Where each arm leaves the body of our spraying drone, hose water and chemical must stay out. Please design the seal.

Distances are along the arm from the aircraft's centre. The arm is a round tube of 34.925 mm. A metal clamp inside the body ends in a flat face at 139.5 mm. The lower shell, 1.6 mm thick, crosses the tube with its outside at about 146 to 147 mm; its opening is 41 mm in diameter and open at the top. The upper shell comes down afterwards and crosses at roughly 150 to 160 mm, with a round-topped slot 41 mm wide.

The seal is dropped in from above before the tube is pushed through it from outside. It must stay put then, and whenever the upper shell is lifted off. The arm does not move in service, but it vibrates. There are four per aircraft, so 1,600 a year.

One rubber sleeve has to seal on the tube and on two shells that close at different times. EPDM stands weather, water and most sprays diluted with water. Oils and the solvents in neat concentrate swell it, so such splashes must be washed off. A split mould with a core pin forms the ring in one shot.

The bore is 33.7 mm, 3.5% under the tube, so it grips all round. The barrel is moulded at 41.5 mm, a quarter of a millimetre proud of the openings on each side. The tube stretches it to about 42.5 mm, so the shells squeeze it by some 0.75 mm a side, a fifth of its wall. It runs far enough out for both shells to close on it. Its outer end tapers over the last 3 mm to a thin lip. The tube enters here, 0.6 mm a side larger than the bore, and would fold the lip of a plain bore inward. So a cone on the core pin opens the bore to 35.5 mm over its last 2 mm, 0.3 mm a side clear of the tube. That leaves the lip 0.6 mm thick at its end.

A 45 mm flange, 4.9 mm thick, lies between the clamp's face and the lower shell. It is 2 mm larger all round than the opening, so the seal cannot follow the tube outward. When the upper shell is lifted off, the tube inside the seal keeps it down. The whole piece is 22.5 mm long.

The part in build123d (millimetres):

```python
"""Arm seal. Its flange lies between the clamp and the lower shell; both shells close on its barrel.
x runs outward along the arm; x = 0 is 147 mm from the aircraft's centre."""

from collections import namedtuple
from build123d import *

Ring = namedtuple("Ring", "z nose nose_half shoulder shoulder_half side side_half slope")
ARM_D = 34.925
CLAMP_R = 111
CLAMP_RING_XS = (-25, 25)
CLAMP_T = 7
CLAMP_LENGTH = 2 * CLAMP_RING_XS[1] + CLAMP_T
RIM_Z = 489
BELLY = [
    Ring(RIM_Z, 156, 42, 147, 32, 128, 50, 0), Ring(448, 149, 38, 145, 31, 126, 49, 0),
    Ring(444.5, 148, 37.7, 144.1, 30.7, 125.1, 48.7, -24), Ring(441, 145.9, 37, 142, 30, 123, 48, -45),
    Ring(438.8, 142.7, 36, 138.8, 29, 119.8, 47, -67), Ring(438, 139.5, 35, 135.6, 28, 116.6, 46, -85),
]
SEAL_D = 41
SEAL_R = BELLY[0].shoulder
SEAL_LENGTH = 15
MOUTH_D, MOUTH_DEPTH = 35.5, 2  # a cone leads the tube in, so that its end does not fold the lip
RUBBER_GRIP = 0.035  # interference of seals, sleeves and plugs, as a share of the diameter


def outline(points, plane=Plane.XY):
    """A closed outline; a third number rounds that corner."""
    with BuildSketch(plane) as sketch:
        Polygon(*[p[:2] for p in points], align=None)
        for u, v, radius in (p for p in points if len(p) > 2):
            fillet(sketch.vertices().sort_by_distance((u, v, 0))[0], radius)
    return sketch.sketch


def turned(profile, axis=Axis.Z, mode=Mode.ADD):
    revolve(outline(profile, Plane.XZ if axis == Axis.Z else Plane.YX), axis, mode=mode)


bore, barrel, flange = ARM_D * (1 - RUBBER_GRIP) / 2, SEAL_D / 2 + 0.25, SEAL_D / 2 + 2
start = CLAMP_R + CLAMP_LENGTH / 2 - SEAL_R
with BuildPart() as part:
    turned([(bore, start), (flange, start), (flange, -2.6), (barrel, -2.6), (barrel, SEAL_LENGTH - 3), (bore + 1.5, SEAL_LENGTH),
            (MOUTH_D / 2, SEAL_LENGTH), (bore, SEAL_LENGTH - MOUTH_DEPTH)], Axis.X)

result = part.part
```
